This shaft carries everything that turns in a servo motor. Stations are in mm from the flange face, rearward positive.

| Neighbour | Station | Size |
|---|---|---|
| Gearbox | -80 to 0 | 38 k6, key 10 × 8 × 70, M12 thread |
| Bearing 6208 | 14.5 to 32.5 | bore 40 |
| Rotor core | 39 to 115 | bore 44 |
| Brake shim and hub | 129.4 to 155.9 | bore 36, key 10 × 8 × 22 |
| Bearing 6206, then circlip 30 × 1.5 | 176 to 192 | bore 30 |
| Resolver | 200 to 224 | bore 17, key 5 × 5 × 12 |
| Resolver nut | behind 224 | M15 × 1, 8.3 high |

Loads: 80 Nm peak between core and shaft end; 43 Nm from the brake; 2,000 N across at -40, turning. Speed up to 5,000 rpm; runout 0.05 at the end. 6,000 a year.

A 50 mm collar between front bearing and core stops both, and the diameters fall from it toward each end. Every piece can then slide on from its own side.

Bending is greatest at the front bearing: 2,000 N × 63.5 mm on 40 mm diameter gives 20 N/mm². Plain C45 is ample, turned from bar and ground on the seats.

The core seat is 0.04 mm over its bore. For a hub ring 55 mm outside that gives about 34 N/mm² and, at friction 0.1, some 780 Nm, so the core needs no key. The brake seat has the same press and a key besides.

Behind the core the shaft stays 42 mm thick up to the brake's shim, which needs a shoulder. A 35.6 mm waist behind the brake seat lets its hub pass freely until the last stretch and forms the rear bearing's shoulder. All three keyways lie on one line, so they can be milled in one clamping.

The part in build123d (millimetres):

```python
"""Shaft."""

from math import radians, tan
from build123d import *

STACK_X, STACK_LENGTH, HOUSING_X = 37, 80, 189
LEAD_IN = 0.5
FRONT_BEARING = (40, 80, 18)  # 6208
FRONT_BEARING_X = 14.5  # it floats against a wave washer
REAR_BEARING, REAR_BEARING_X = (30, 62, 16), 176  # 6206
HOUSING_LENGTH = 34.5
SHEET, END_SHEETS = 0.5, 4
STATOR_SHEETS = round(STACK_LENGTH / SHEET) - 2 * END_SHEETS
IRON_X = STACK_X + END_SHEETS * SHEET
CORE_X = IRON_X
ROTOR_SHEETS = STATOR_SHEETS
CORE_BORE = 44
CORE_LENGTH = ROTOR_SHEETS * SHEET
END_D, END_LENGTH, END_CHAMFER = 38, 80, 1.5
END_FIT = 0.01  # ground to the middle of k6
CENTRE_THREAD, CENTRE_DRILL, CENTRE_CONE = 28, 37, 16  # depths of thread and drill, diameter of the cone
CENTRE_HOLE = 6.7  # in the other end
KEY, SMALL_KEY = (10, 8, 5), (5, 5, 3)  # width, height, depth in the shaft
KEY_LENGTH, KEY_X = 70, -40
PRESS, BEARING_PRESS = 0.04, 0.012  # on the diameter
COLLAR_D, BRAKE_SHOULDER_D, BRAKE_SHAFT_D, WAIST_D = 50, 42, 36, 35.6
BRAKE_KEY_LENGTH, RESOLVER_KEY_LENGTH = 22, 12
SHAFT_CLIP_GROOVE = (28.6, 1.6)
NUT_THREAD, NUT_LENGTH = 15, 9  # M15 x 1
PLATE_X = REAR_BEARING_X + REAR_BEARING[2]
BRAKE_LENGTH = 34
BRAKE_GAP = 0.4  # in the middle of the rear bearing's end play: 0.3 under the wave washer, 0.5 under a pull on the shaft
BRAKE_X = REAR_BEARING_X - BRAKE_LENGTH
ARMATURE_T, BRAKE_SPRING_T, BRAKE_FLANGE_T, BRAKE_HUB_LENGTH = 5, 1.5, 5.2, 26
BRAKE_HUB_X = BRAKE_X - BRAKE_GAP - ARMATURE_T - BRAKE_SPRING_T - BRAKE_FLANGE_T
BRAKE_SHIM = (36.1, 45, 0.5)  # DIN 988, picked in steps of 0.05 to set the gap
SHIM_X = BRAKE_HUB_X - BRAKE_SHIM[2]
BRAKE_KEY_X = BRAKE_HUB_X + BRAKE_HUB_LENGTH / 2
RESOLVER_BORE = 17
RESOLVER_LENGTH = 24
CLAMP_STEP = 0.3
HEEL_GAP = 0.15  # under each clamp's heel, 0.04 to 0.26 over the tolerances, so that its toe always lands first
RESOLVER_PROUD = CLAMP_STEP + HEEL_GAP  # the rim stands proud of the housing, for the clamps to bear on
RESOLVER_END_X = HOUSING_X + HOUSING_LENGTH + RESOLVER_PROUD
RESOLVER_X = RESOLVER_END_X - RESOLVER_LENGTH
PITCH = {3: 0.5, 4: 0.7, 5: 0.8, 6: 1, 8: 1.25, 12: 1.75}
DRILL_POINT = 118


def lean(depth, angle):
    return depth * tan(radians(angle))


def outline(*points, plane=Plane.XY):
    """A polygon; a point's third number rounds that corner."""
    corners = [p[:2] for p in points]
    if sum(a[0] * b[1] - b[0] * a[1] for a, b in zip(corners, corners[1:] + corners[:1])) < 0:
        corners.reverse()
    with BuildSketch(plane) as sketch:
        Polygon(*corners, align=None)
        for x, y, radius in (p for p in points if len(p) == 3):
            fillet(sketch.vertices().sort_by_distance((x, y))[0], radius)
    return sketch.sketch


def section(*points):
    """Half a section (r, z) to revolve about z."""
    return outline(*points, plane=Plane.XZ)


def drill_depth(thread, depth):
    return depth + 1.5 * PITCH[thread] + 0.1


def tapped(thread, depth, drilled=None, point=DRILL_POINT):
    """A blind tapped hole down from z = 0, with the drill's point."""
    r, core, bottom = thread / 2, (thread - PITCH[thread]) / 2, drilled or drill_depth(thread, depth)
    with BuildPart() as hole:
        revolve(section((0, 0), (r, 0), (r, -depth), (core, -depth), (core, -bottom), (0, -bottom - lean(core, 90 - point / 2))), Axis.Z)
    return hole.part


def shaft_profile():
    """(r, x) along the shaft's outside, from the driven end."""
    end, front, core = (END_D + END_FIT) / 2, (FRONT_BEARING[0] + BEARING_PRESS) / 2, (CORE_BORE + PRESS) / 2
    hub, rear, clip = (BRAKE_SHAFT_D + PRESS) / 2, (REAR_BEARING[0] + BEARING_PRESS) / 2, SHAFT_CLIP_GROOVE[0] / 2
    nose, nut, c = (RESOLVER_BORE - 0.02) / 2, NUT_THREAD / 2, LEAD_IN
    collar_x, core_end, hub_end = FRONT_BEARING_X + FRONT_BEARING[2], CORE_X + CORE_LENGTH, BRAKE_HUB_X + BRAKE_HUB_LENGTH
    tail = RESOLVER_END_X + NUT_LENGTH
    return [(end - END_CHAMFER, -END_LENGTH), (end, END_CHAMFER - END_LENGTH), (end, 0), (front - c, 0), (front, c), (front, collar_x),
            (COLLAR_D / 2, collar_x), (COLLAR_D / 2, CORE_X), (core, CORE_X), (core, core_end), (BRAKE_SHOULDER_D / 2, core_end + 3), (BRAKE_SHOULDER_D / 2, SHIM_X),
            (hub, SHIM_X), (hub, hub_end), (WAIST_D / 2, hub_end + 1), (WAIST_D / 2, REAR_BEARING_X), (rear, REAR_BEARING_X), (rear, PLATE_X),
            (clip, PLATE_X), (clip, PLATE_X + SHAFT_CLIP_GROOVE[1]), (rear, PLATE_X + SHAFT_CLIP_GROOVE[1]), (rear, RESOLVER_X - 1), (rear - 1, RESOLVER_X),
            (nose, RESOLVER_X), (nose, RESOLVER_END_X - 3), (nut, RESOLVER_END_X - 2), (nut, tail - 0.8), (nut - 0.8, tail)]


END_KEYWAY, BRAKE_KEYWAY = (KEY_X, KEY_LENGTH, END_D / 2, KEY), (BRAKE_KEY_X, BRAKE_KEY_LENGTH, BRAKE_SHAFT_D / 2, KEY)
RESOLVER_KEYWAY = (RESOLVER_X + RESOLVER_LENGTH / 2 - 1, RESOLVER_KEY_LENGTH, RESOLVER_BORE / 2, SMALL_KEY)
KEYWAYS = [END_KEYWAY, BRAKE_KEYWAY, RESOLVER_KEYWAY]

profile = shaft_profile()
with BuildPart() as shaft:
    revolve(section((0, -END_LENGTH), *profile, (0, profile[-1][1])), Axis.Z)
    with Locations(Plane((0, 0, -END_LENGTH), z_dir=(0, 0, -1))):
        add(tapped(12, CENTRE_THREAD, CENTRE_DRILL), mode=Mode.SUBTRACT)
    for x, d, way in ((-END_LENGTH, CENTRE_CONE, 1), (profile[-1][1], CENTRE_HOLE, -1)):
        revolve(section((0, x), (d / 2, x), (0, x + way * lean(d / 2, 60))), Axis.Z, mode=Mode.SUBTRACT)
    for x, length, r, (width, height, depth) in KEYWAYS:
        with BuildSketch(Plane((r - depth, 0, x), x_dir=(0, 0, 1), z_dir=(1, 0, 0))):
            SlotOverall(length, width)
        extrude(amount=height, mode=Mode.SUBTRACT)

result = shaft.part
```
